- Job: joins a robot hand to its arm. Datum: the end face that meets the arm, and the hand's axis.
- Arm: spigot 38 mm g6, 8 mm long, bore 30 mm. A 2 mm dowel stands in its shoulder at radius 21.1 mm, 45°. Four radial M3 screws at 0, 90, 180 and 270°, 5 mm up.
- Hand frame: round foot 37.4 mm across, its face 13 mm up, with four M3 threads at radius 14.5 mm, at 0, 60, 120 and 290°.
- Circuit board: 32 mm across, 1.2 mm thick, just beyond the spigot's end. Two M2 screws at (-10, -7.5) and (10, 7.5). Its plug, within 9.5 mm of the axis, points into the hand.
- The hand's covers start 14 mm up and are about 47 mm across there.
- Load: 147 N sideways, 166 mm up.
- Dry rooms, -20 to 60 °C. 300 a year.

Nearly every interface is round and shares one axis, so the collar is turned from 6061-T6, then drilled and anodised.

The 38 mm bore is 10 mm deep: 8 mm for the spigot, 1.2 for the board and 0.8 spare. Above it a 3 mm web takes the frame's screws. Their countersinks are 1.7 mm deep, so the heads lie flush and the board can rest over them. A 20 mm opening in the web passes the board's plug. On the other side, a recess 37.5 mm wide and 1 mm deep centres the frame's foot.

The outside is 46.5 mm, which continues the covers and leaves a 4.25 mm wall. That wall holds the four M3 threads, and leaves 1.1 mm on each side of the dowel hole. The side load bends the wall with 147 N × 166 mm = 24 N m; over a section modulus of 5,470 mm³ that is 4.5 MPa, or about 5 through the screw holes. Threads and dowel set the wall, not strength.

The part in CadQuery (millimetres):

```python
"""Wrist collar."""

import math
import cadquery as cq

COLLAR_D, COLLAR_H, COLLAR_HOLE_Z = 46.5, 14, 5  # four radial M3
COLLAR_BORE, COLLAR_DEPTH, WRIST_OPENING, WRIST_DOWEL = 38, 10, 20, (2, 4, 45)  # the dowel that clocks it: diameter, depth, angle
FOOT_D = 37.5
FOOT_Z = 13
FOOT_SCREW_R, FOOT_SCREW_ANGLES = 14.5, (0, 60, 120, 290)  # uneven, so that the collar fits one way only
WRIST_BOARD_SCREWS = ((-10, -7.5), (10, 7.5))


def polar(r, angle):
    return r * math.cos(math.radians(angle)), r * math.sin(math.radians(angle))


def collar_section():
    r, bore = COLLAR_D / 2, COLLAR_BORE / 2
    return [(bore + 0.4, 0), (r - 0.3, 0), (r, 0.3), (r, COLLAR_H - 0.3), (r - 0.3, COLLAR_H), (FOOT_D / 2, COLLAR_H), (FOOT_D / 2, FOOT_Z),
            (WRIST_OPENING / 2, FOOT_Z), (WRIST_OPENING / 2, COLLAR_DEPTH), (bore, COLLAR_DEPTH), (bore, 0.4)]


def make_wrist_collar():
    collar = cq.Workplane("XZ").polyline(collar_section()).close().revolve(360, (0, 0), (0, 1))

    # radial M3 threads, each pair in one cut across the collar
    for plane in ("XZ", "YZ"):
        collar = collar.cut(cq.Workplane(plane, origin=(0, 0, COLLAR_HOLE_Z)).circle(3 / 2).extrude(COLLAR_D, both=True))

    # foot screws, countersunk from below; this plane looks down, so its y is reversed
    underside = cq.Plane(origin=(0, 0, COLLAR_DEPTH), xDir=(1, 0, 0), normal=(0, 0, -1))
    collar = (
        collar.copyWorkplane(cq.Workplane(underside))
        .pushPoints([polar(FOOT_SCREW_R, -a) for a in FOOT_SCREW_ANGLES])
        .cskHole(3.4, 6.8, 90)
    )

    # M2 threads for the wrist board
    collar = (
        collar.copyWorkplane(cq.Workplane("XY", origin=(0, 0, FOOT_Z)))
        .pushPoints(WRIST_BOARD_SCREWS)
        .hole(2)
    )

    # dowel hole, ending in a drill's point
    d, depth, angle = WRIST_DOWEL
    dowel = (
        cq.Workplane("XZ", origin=(*polar((COLLAR_D + COLLAR_BORE) / 4, angle), 0))
        .polyline([(0, 0), (d / 2, 0), (d / 2, depth), (0, depth + 0.6 * d / 2)])
        .close()
        .revolve(360, (0, 0), (0, 1))
    )
    return collar.cut(dowel)


result = make_wrist_collar()
```
